A toy drone has a car-shaped shell with a lit headlight on each side of its bonnet. This part fills the left window and spreads the light of an LED below.

Datum: car's centre plane x = 0, left +x, nose toward –y, floor z = 0. All in mm.
- Window corners (x, y): (10.6, –60.4), (20.2, –56.4), (21.7, –48.2), (17.6, –43.6), (16.2, –45.4), (19.4, –48.8), (18.4, –52.6), (13.8, –54.8). Corner radii in that order: 0.9, 4, 1.5, 0.9, 0.9, 0.8, 1, 1. The opening is 0.1 larger all round at z 38, narrowing upward 0.5° a side.
- Shell 1.3 thick. Its outer skin at x 0 and about 18 is at z 45.2 and 41.6 (y –60), 48.0 and 46.0 (y –52), 50.8 and 49.4 (y –42).
- Stay 2.6 inside the nose face through (5.8, –66) and (23, –58.4) at z 32.5; it leans back 1° going up.
- The frame's arm ear, from x 19.4 outward, passes under the window's corner at (21.7, –48.2). Its top is at z 42.9 there.
- LED board top at z 37.8, out to x 15.
- Flush outside, must not push out. 100,000 a year.

The LED must not show as a bright point, so the lens is opal polycarbonate, injection moulded in a plain two-plate mould.

The window narrows upward, so the lens goes in from inside the shell. Its plug follows the window with 0.1 mm of play all round and the same 0.5° taper, and its top takes the bonnet's curve to sit flush.

A flange reaches 1.0 mm past the outline under the shell. It stops the lens from being pushed out and gives the cement a face. Measured vertically, the flange is 1.2 mm thick. The 1.3 mm shell lies on a slope and measures 1.4 to 1.9 mm that way, so the plug, raised outboard as told below, is 2.6 to 3 mm deep.

In front, the flange is trimmed to stay 2.6 mm inside the nose face. On the outboard side it ends at x = 20.2, where the plug alone continues, because a flange would run into the arm's ear. Level with the flange's, the plug's underside would clear the ear by less than 0.1 mm near y = –49, and two mouldings need 0.15 mm. So beyond x = 20.2 the underside lies 0.2 mm higher, which leaves about 0.2 mm.

The part in CadQuery (millimetres):

```python
"""Left headlight lens."""

import math
import cadquery as cq

DRAFT = 1.0
SHELL_WALL = 1.3
SKIN_FOOT = 26  # the skin runs down to here
SKIN_ROWS = [
    (-68, 23.6, 23.0, 32.5, 18.0, 42.0, 5.2),
    (-60, 24.2, 23.5, 35.5, 18.0, 45.2, 3.6),
    (-52, 24.8, 24.0, 39.5, 18.5, 48.0, 2.0),
    (-42, 25.2, 24.2, 43.0, 18.5, 50.8, 1.4),
    (-30, 25.2, 24.0, 45.5, 18.0, 53.8, 1.4),
    (-18, 25.0, 23.6, 47.0, 17.0, 56.8, 1.2),
    (-4, 24.8, 23.4, 47.5, 16.0, 58.2, 1.2),
    (14, 24.8, 23.6, 47.5, 16.0, 58.0, 1.3),
    (30, 25.2, 24.0, 46.5, 16.5, 56.8, 1.4),
    (44, 25.0, 23.8, 45.0, 16.5, 55.0, 1.6),
    (53, 23.8, 22.6, 43.0, 15.5, 53.4, 1.8),
    (58, 22.0, 20.8, 41.0, 14.0, 51.2, 1.8),
    (61, 19.8, 18.6, 38.0, 12.0, 47.0, 1.6),
    (62.5, 17.4, 16.4, 33.0, 10.5, 40.0, 1.4),
]
NOSE = [(5.8, -66), (23, -58.4), (26, -46)]  # the left half of the nose in plan
NOSE_CORNER_R = 6
NOSE_WALL = 2.2
NOSE_RIM_Z = 32.5
HEADLIGHT = [(10.6, -60.4, 0.9), (20.2, -56.4, 4), (21.7, -48.2, 1.5), (17.6, -43.6, 0.9), (16.2, -45.4, 0.9), (19.4, -48.8, 0.8), (18.4, -52.6, 1), (13.8, -54.8, 1)]
LENS_FLANGE, LENS_FLANGE_T, LENS_PLAY = 1.0, 1.2, 0.1
LENS_LIFT = 0.2  # the plug's underside lies so much higher beyond the flange's end, to clear the arm's ear
GRILLE_T = 0.3


def outline(*corners):
    """A closed outline on XY through corners (x, y) or (x, y, radius)."""
    path = cq.Workplane("XY")
    for i, corner in enumerate(corners):
        p = cq.Vector(*corner[:2])
        start, arc = p, None
        if len(corner) > 2:
            a = (cq.Vector(*corners[i - 1][:2]) - p).normalized()
            b = (cq.Vector(*corners[(i + 1) % len(corners)][:2]) - p).normalized()
            half = a.getAngle(b) / 2
            run = corner[2] / math.tan(half)
            middle = p + (a + b).normalized() * (corner[2] * (1 / math.sin(half) - 1))
            start, arc = p + a * run, (middle, p + b * run)
        path = path.lineTo(start.x, start.y) if i else path.moveTo(start.x, start.y)
        if arc:
            path = path.threePointArc(*arc)
    return path.close()


def symmetric(half):
    """The corners of an outline from those of its +x half."""
    return [*half, *[(-c[0], *c[1:]) for c in reversed(half)]]


def smooth(rows, count, pace):
    """Rows at even steps on curves that pass through the given ones without overshoot; pace: the columns that measure a step."""
    steps = [math.hypot(*(b[i] - a[i] for i in pace)) for a, b in zip(rows, rows[1:])]
    rates = [[(v - u) / h for u, v in zip(a, b)] for a, b, h in zip(rows, rows[1:], steps)]
    tangents = [rates[0], *([2 * p * q / (p + q) if p * q > 0 else 0 for p, q in zip(a, b)] for a, b in zip(rates, rates[1:])), rates[-1]]
    out = []
    for i in range(count):
        s, k = i * sum(steps) / (count - 1), 0
        while k < len(steps) - 1 and s > steps[k]:
            s, k = s - steps[k], k + 1
        t, h = s / steps[k], steps[k]
        out.append([(1 + 2 * t) * (1 - t) ** 2 * a + t * (1 - t) ** 2 * h * p + t * t * (3 - 2 * t) * b + t * t * (t - 1) * h * q
                    for a, b, p, q in zip(rows[k], rows[k + 1], tangents[k], tangents[k + 1])])
    return out


def skin(inset=0.0):
    """The car body as a solid, inset all round."""
    rows, sections = smooth(SKIN_ROWS, 26, (0, 5)), []
    for k, (y, foot, side, side_z, crown, top, drop) in enumerate(rows):
        before, after = rows[max(k - 1, 0)], rows[min(k + 1, len(rows) - 1)]
        climb = math.atan2(after[5] - before[5], after[0] - before[0])
        y, top = y + inset * math.sin(climb), top - inset * math.cos(climb)
        foot, side, crown = foot - inset, side - inset, crown - 0.2 * inset
        side_z -= 0.1 * inset
        lean, fall = (foot - side) / (side_z - SKIN_FOOT), 2 * drop / crown
        run = (side - crown - lean * (top - drop - side_z)) / (1 - lean * fall)
        right = [(crown, y, top - drop), (crown + run, y, top - drop - fall * run), (side, y, side_z), (foot, y, SKIN_FOOT - inset)]
        a, b, c, d = [cq.Vector(*p) for p in right]
        ma, mb, mc, md = [cq.Vector(-p[0], p[1], p[2]) for p in right]
        sections.append(cq.Wire.assembleEdges([
            cq.Edge.makeBezier([ma, cq.Vector(0, y, top + drop), a]),
            cq.Edge.makeBezier([a, b, c]),
            cq.Edge.makeLine(c, d),
            cq.Edge.makeLine(d, md),
            cq.Edge.makeLine(md, mc),
            cq.Edge.makeBezier([mc, mb, ma]),
        ]))
    return cq.Workplane(obj=cq.Solid.makeLoft(sections))


def nose(inset=0.0):
    """All that lies behind the nose's faces."""
    plan = outline(*symmetric([NOSE[0], (*NOSE[1], NOSE_CORNER_R), NOSE[2], (30, -40), (30, 70)]))
    foot_inset = inset - (NOSE_RIM_Z - 20) * math.tan(math.radians(DRAFT))
    return plan.offset2D(-foot_inset, "intersection").extrude(62 - 20, taper=DRAFT).translate((0, 0, 20))


def lens(corners):
    inner = skin(SHELL_WALL)
    plug = (
        outline(*corners).extrude(54 - 38, taper=0.5).translate((0, 0, 38))
        .intersect(skin())
        .cut(inner.translate((0, 0, LENS_LIFT - LENS_FLANGE_T)))  # the flange fills this up again, except over the ear
    )
    flange = (
        outline(*corners).offset2D(LENS_FLANGE, "arc").extrude(54 - 36).translate((0, 0, 36))
        .intersect(cq.Workplane("XY").box(HEADLIGHT[1][0] + 22, 70, 30, centered=False).translate((-22, -70, 30)))
        .intersect(nose(NOSE_WALL + GRILLE_T + LENS_PLAY))
        .intersect(skin(SHELL_WALL + 0.02))
    )
    return plug.union(flange).cut(inner.translate((0, 0, -LENS_FLANGE_T)))


result = lens(HEADLIGHT)
```
